A 300 g drone lands on its four arm tips, and this piece is the foot and bumper at each one. Origin: the motor axis at floor level, x outward along the arm. The arm is 3 mm thick with its underside at z 4; it ends in a tongue 4.8 mm wide reaching x 15.6, and has a window whose outer edge lies at x −6.3. Four M2 motor screws come up from below on circles of 9 to 13 mm, with 5 mm washers, and their heads must not touch the ground. A motor base up to 20 mm across has to sit flat on the arm at z 7. The piece is pushed on from the tip by hand and must stay on before the motor is fitted. Landings bring 50 N onto gravel. 8,000 a year.

It must stretch on, grip and cushion, which calls for a soft elastomer: TPU, injection moulded at this number.

The seat is 0.1 mm a side smaller than the arm. A cap 1.8 mm thick reaches over the tongue, and a barb 0.8 mm high clicks into the arm's window, its ramp facing the root so that it slides on and does not slide off. About 2.7 mm of TPU lies ahead of the arm's tip.

Recesses 5.2 mm wide take the washers and screw heads up to z 2.6. The screws clamp through the remaining 1.4 mm, which can settle, so they need thread locker.

Within a 21 mm circle the rim is level with the arm's top, so the motor sits flat; outside it the rim rises 0.8 mm. The pocket under the cap opens through the sole, which lets a plain core form it without a slide.

The model, in CadQuery:

```python
"""Motor guard."""

import math
import cadquery as cq

ARM_T = 3
ARM_Z = 4  # the guards' soles are the floor
CENTRE_Z = ARM_Z + ARM_T
M2_HOLE = 2.2
GRIP = 0.1  # a side, by which a fitting is drawn into what it grips
SLIGHT_DRAFT = 0.5
SHUT_DRAFT = 4  # on walls with an opening in which the mould's halves meet


def slope(degrees):
    return math.tan(math.radians(degrees))


def reflected(corners):
    """The same corners on the other side of y = 0, in the reverse order."""
    return [(x, -y, r) for x, y, r in reversed(corners) if y]


SHAFT_W = 7.8
MOTOR_CIRCLES = (9, 13)  # the slots span the standard 9, 12 and 13 mm motor patterns
ARM_TIP = [(5.4, 7.1, 1), (9, 4.1, 8), (12.6, 2.4, 3), (15.6, 2.4, 1.2)]  # a straight tongue under the guard's cap
MOTOR_PAD = [(-9.3, SHAFT_W / 2, 6), (-5.4, 7.1, 1), (0, 5, 11), *ARM_TIP]
INNER_WINDOW = [(-6.3, 2.3, 0.8), (-11, 0, 0.8), (-6.3, -2.3, 0.8)]
GUARD_RIM_Z, GUARD_CAP_Z, GUARD_BEVEL_Z = 7.8, 8.8, 2.2
GUARD = [(-11.4, 3.9, 1), (-8.8, 4.1, 3), (-5.4, 7.1, 1), (0, 5, 11), (6.4, 8.1, 1.2), (11, 4.9, 10), (18.3, 3.6, 3.5)]
GUARD_SOLE = [(-9.2, 2.4, 0.6), (-7.6, 2.7, 2), (-5, 5.3, 1), (0, 4.6, 9), (5.8, 5.4, 1.2), (10.5, 4.2, 10), (17.2, 3, 2.9)]
GUARD_TOE = [(5, 0), (19, 0), (19, 1)]  # the sole rises toward the tip
GUARD_RIM_X = 5.5
GUARD_CAP = [(13.8, 5, 0), (11.8, 2, 0.6), (12, 0.9, 0.4), (13, 0, 0.4)]
GUARD_RECESS, GUARD_RECESS_Z, GUARD_SCALLOP = 5.2, 2.6, 5.8  # room for the motor screws' heads on ISO 7089 M2 washers
MOTOR_ROOM, RIM_RAMP = 21, 1.4  # within this circle the rim is level with the arm, so that a motor's base of up to 20 sits flat
CAP_LEAD = [(11.6, 0), (13.4, 0), (11.6, 0.6)]  # ramp under the cap's lip, from the arm's face
BARB_W, BARB_H, BARB_L = 2, 0.8, 1.8  # clicks into the arm's inner window, and holds until the motor is screwed on


def outline(corners, z=0):
    """A closed wire with straight sides and rounded corners."""
    points = [cq.Vector(x, y) for x, y, _ in corners]
    wire = cq.Workplane("XY", origin=(0, 0, z))
    for i, (p, (*_, r)) in enumerate(zip(points, corners)):
        back = (points[i - 1] - p).normalized()
        ahead = (points[(i + 1) % len(points)] - p).normalized()
        half = back.getAngle(ahead) / 2
        start = p + back * (r / math.tan(half))
        wire = wire.lineTo(start.x, start.y) if i else wire.moveTo(start.x, start.y)
        if r:
            middle = p + (back + ahead).normalized() * (r / math.sin(half) - r)
            end = p + ahead * (r / math.tan(half))
            wire = wire.threePointArc((middle.x, middle.y), (end.x, end.y))
    return wire.close()


def inset(corners, by):
    """The same outline, that much further in."""
    points = [cq.Vector(x, y) for x, y, _ in corners]
    hand = math.copysign(1, sum(a.cross(b).z for a, b in zip(points, points[1:] + points[:1])))
    inward = [cq.Vector(0, 0, hand).cross(b - a).normalized() for a, b in zip(points, points[1:] + points[:1])]
    moved = []
    for p, (*_, r), before, after in zip(points, corners, inward[-1:] + inward, inward):
        p = p + (before + after) * (by / (1 + before.dot(after)))
        moved.append((p.x, p.y, r and r - math.copysign(by, hand * before.cross(after).z)))
    return moved


def lofted(lower, lower_z, upper, upper_z):
    """A solid with straight walls from one outline up to another."""
    wires = [outline(lower, lower_z).val(), outline(upper, upper_z).val()]
    return cq.Workplane(obj=cq.Solid.makeLoft(wires, True))


def about_x(half):
    """A +y half that runs toward +x, and its mirror image."""
    return half + reflected(half)


def motor_slots(width, z=0):
    inner, outer = (d / 2 for d in MOTOR_CIRCLES)
    return (
        cq.Workplane("XY", origin=(0, 0, z))
        .polarArray((inner + outer) / 2, 45, 360, 4)
        .slot2D(outer - inner + width, width)
    )


def guard_seat(z=0):
    """Where the arm's end lies in the guard."""
    return outline(inset(about_x(MOTOR_PAD), GRIP), z)


def behind_cap(z):
    tip_x = GUARD[-1][0]
    return outline(about_x([(0, tip_x, 0), (GUARD_CAP[0][0], tip_x, 0), *GUARD_CAP]), z)


def under_cap():
    # the pocket for the arm's tongue opens through the sole, so that it can be moulded
    lead = cq.Workplane("XZ", origin=(0, 0, CENTRE_Z)).polyline(CAP_LEAD).close().extrude(SHAFT_W, both=True)
    shut = cq.Solid.extrudeLinear(
        behind_cap(GUARD_RIM_Z).val(), [], cq.Vector(-slope(SHUT_DRAFT), 0, -1) * GUARD_CAP_Z
    )
    return (
        cq.Workplane("XY")
        .box(GUARD[-1][0], 2 * SHAFT_W, CENTRE_Z, centered=(False, True, False))
        .union(lead)
        .intersect(guard_seat().extrude(GUARD_CAP_Z))
        .cut(shut)
        .solids(">X")
    )


tip_x = GUARD[-1][0]

# bevelled sole and the body over it
body_top = inset(about_x(GUARD), (GUARD_CAP_Z - GUARD_BEVEL_Z) * slope(SLIGHT_DRAFT))
guard = (
    lofted(about_x(GUARD_SOLE), 0, about_x(GUARD), GUARD_BEVEL_Z)
    .union(lofted(about_x(GUARD), GUARD_BEVEL_Z, body_top, GUARD_CAP_Z))
    .cut(cq.Workplane("XZ").polyline(GUARD_TOE).close().extrude(tip_x, both=True))
)

# bed for the motor pad, with a rim round the tip
guard = (
    guard.cut(
        cq.Workplane("XY", origin=(GUARD_RIM_X - 2 * tip_x, 0, ARM_Z))
        .box(2 * tip_x, tip_x, GUARD_CAP_Z, centered=(False, True, False))
    )
    .cut(guard_seat(ARM_Z).extrude(GUARD_CAP_Z).intersect(behind_cap(ARM_Z).extrude(GUARD_CAP_Z)))
    .cut(
        cq.Workplane(
            obj=cq.Solid.makeCone(
                MOTOR_ROOM / 2, MOTOR_ROOM / 2 + RIM_RAMP, GUARD_RIM_Z - CENTRE_Z, pnt=cq.Vector(0, 0, CENTRE_Z)
            )
        )
    )
)

# cap over the tip
guard = guard.cut(behind_cap(GUARD_RIM_Z).extrude(GUARD_CAP_Z)).cut(under_cap())

# barb, with its ramp toward the arm's root
guard = guard.union(
    cq.Workplane("XZ", origin=(INNER_WINDOW[0][0], 0, ARM_Z))
    .polyline([(0, 0), (0, BARB_H), (-BARB_L / 4, BARB_H), (-BARB_L, 0)])
    .close()
    .extrude(BARB_W / 2, both=True)
)

# motor screws
guard = guard.cut(motor_slots(M2_HOLE).extrude(ARM_Z))
for mouth, roof in zip(motor_slots(GUARD_SCALLOP).vals(), motor_slots(GUARD_RECESS, GUARD_RECESS_Z).vals()):
    guard = guard.cut(cq.Workplane(obj=cq.Solid.makeLoft([mouth, roof], True)))

result = guard
```
